A joint plate for hanging a rope hoist behind a crane's head. One design has to serve three places. Sizes are from the plate's centre.
- On the hoist: bolts to a machined face with four M10 threads, 148 apart across and 80 apart in height.
- On the bracket: a 101.6 mm square tube, centred, runs between two of these plates and is closed by them.
- On the head: sits against the rear edges of two upright plates, 9.5 thick and 104 apart, is welded to them with 6 mm fillets, and is bolted to the bracket's plate by the same four-hole pattern.
- Load: the rope pulls the hoist toward the head with up to 1,400 N, 148 mm above the centre. The hoist's own weight turns it the other way.
- Indoors.
- 360 a year.

One pattern serving three places means one laser-cut blank, 360 times a year, in S235 that welds easily and takes paint with the rest.

The plate is 180 × 136. The bolts stand 74 mm out, so they clear the tube's side by 23 mm and leave 16 mm to the edge. In height the plate overhangs the tube by 17 mm each way, which gives its weld a ledge.

On the head the room is too small for a weld all round. The uprights' outer faces are 61.5 mm out, 12.5 mm from the bolts, and an M10 head reaches 9.2 mm at its corners. That leaves about 3 mm for a 6 mm fillet, so the heads would sit on the weld and not on the plate. Between the uprights sits the arm's square tube. From 7 mm above the plate's centre upward, its end is 4 mm from the plate and its sides are 1.2 mm from the uprights, so a 6 mm fillet would foul it too. The uprights are therefore welded on their inner sides from the plate's lower edge up to its centre, and on their outer sides only between the bolt rows, ending 15 mm short of each bolt's centre. That is 68 + 50 = 118 mm of weld on each upright, which the rope loads to about 20 MPa. These welds go on the head's weld drawing; the model below has only the plate.

Both welds pass the lower of the two rear M12 bolts that hold the arm's tube between the uprights. It sits 18 mm in front of the plate and 4 mm below its centre. There its 24 mm washer would touch the outer fillet, and its 22 mm sleeve would clear the inner one by only 0.9 mm. The designers of the head and the arm are asked to move both rear bolts 4 mm forward, which leaves 4 mm at the washer and 4.9 mm at the sleeve. The arm's bolt rows are then 150 mm apart instead of 154, which adds about 3% to their load.

The rope's moment is 1,400 × 0.148 = 207 N·m. Over bolt rows 80 mm apart that is at most 2.6 kN a row, or 1.3 kN a bolt. 9.5 mm plate takes this and stays reasonably flat under the welds. The joint face is left unpainted.

The 11 mm holes give the M10 bolts room for welding errors. A 12 mm hole in the centre vents the tube, which would otherwise be sealed while it is welded.

CAD program (build123d, mm):

```python
"""Mounting plate."""

from build123d import *

T10 = 9.53
CLEAR = {3: 3.4, 4: 4.5, 5: 5.5, 6: 6.6, 8: 9, 10: 11, 12: 13.5, 16: 18}
MOUNT_W = 180
MOUNT_H = 136
MOUNT_HOLES = (148, 80)  # on the head, the outer welds end 15 short of each hole's centre


def corners(width, height, at=(0, 0)):
    return [(at[0] + i * width / 2, at[1] + j * height / 2) for i, j in ((1, 1), (-1, 1), (-1, -1), (1, -1))]


with BuildPart() as plate:
    with BuildSketch():
        RectangleRounded(MOUNT_W, MOUNT_H, 12)
        with Locations(*corners(*MOUNT_HOLES)):
            Circle(CLEAR[10] / 2, mode=Mode.SUBTRACT)
        Circle(6, mode=Mode.SUBTRACT)  # vents the welded tube
    extrude(amount=T10)

result = plate.part
```
